Between each two cells of a six-cell battery we need a pad that keeps light pressure on their wide faces. There are five in a battery, so 150,000 a year.

From the centre of the joint, each face is 173.9 wide and 204.6 high, in millimetres; the upright edges of the cells are rounded at R3. A press brings the row to a set length, which leaves 2.8 between nominal cells, and straps then hold it there. The pad must take up the cells' thickness tolerance and their first swelling, and still press when cells come out thin. We expect about 3 kN along the row, to be tested.

The cells run from -15 to about 52 °C in a dry, closed case. Should one of them vent, the pad must not feed a fire.

What matters here is a soft spring over a large area, in a gap of set width. Closed-cell silicone foam of a V0 grade does that, and it is die cut from sheet with adhesive on both sides, so that cells and pads stay lined up until they are pressed.

The sheet is 4 mm thick and is squeezed to 2.8, which is 30%. Each pad can follow its cells for 1.2 mm before it loses touch, so five pads cover 5 x 1.2 = 6 mm over the row. The expected 3 kN, spread over 165.9 x 196.6 mm, is 0.09 MPa: light pressure, as asked.

The outline stays 4 mm inside the cell's face on every side. That keeps the foam on the flat of the face, clear of the R3 edges, and leaves it room to spread when squeezed. The corners are R3.

The part in build123d (millimetres):

```python
"""Cell pad. The stack is pressed to a set length; the pads take up the cells' tolerance, and their swelling."""

from build123d import *

CELL_L = 173.9
CELL_H = 204.6
CELL_PAD_T = 4


def oblong(w, h, r=0):
    with BuildSketch(mode=Mode.PRIVATE) as outline:
        RectangleRounded(w, h, r) if r else Rectangle(w, h)
    return outline.sketch


w = CELL_L - 8
h = CELL_H - 8
t = CELL_PAD_T
r = 3
holes = ()
hole_d = 0
window = None

with BuildPart() as sheet:
    with BuildSketch():
        add(oblong(w, h, r))
        if holes:
            with Locations(*holes):
                Circle(hole_d / 2, mode=Mode.SUBTRACT)
        if window:
            RectangleRounded(*window, mode=Mode.SUBTRACT)
    extrude(amount=t)

result = sheet.part
```
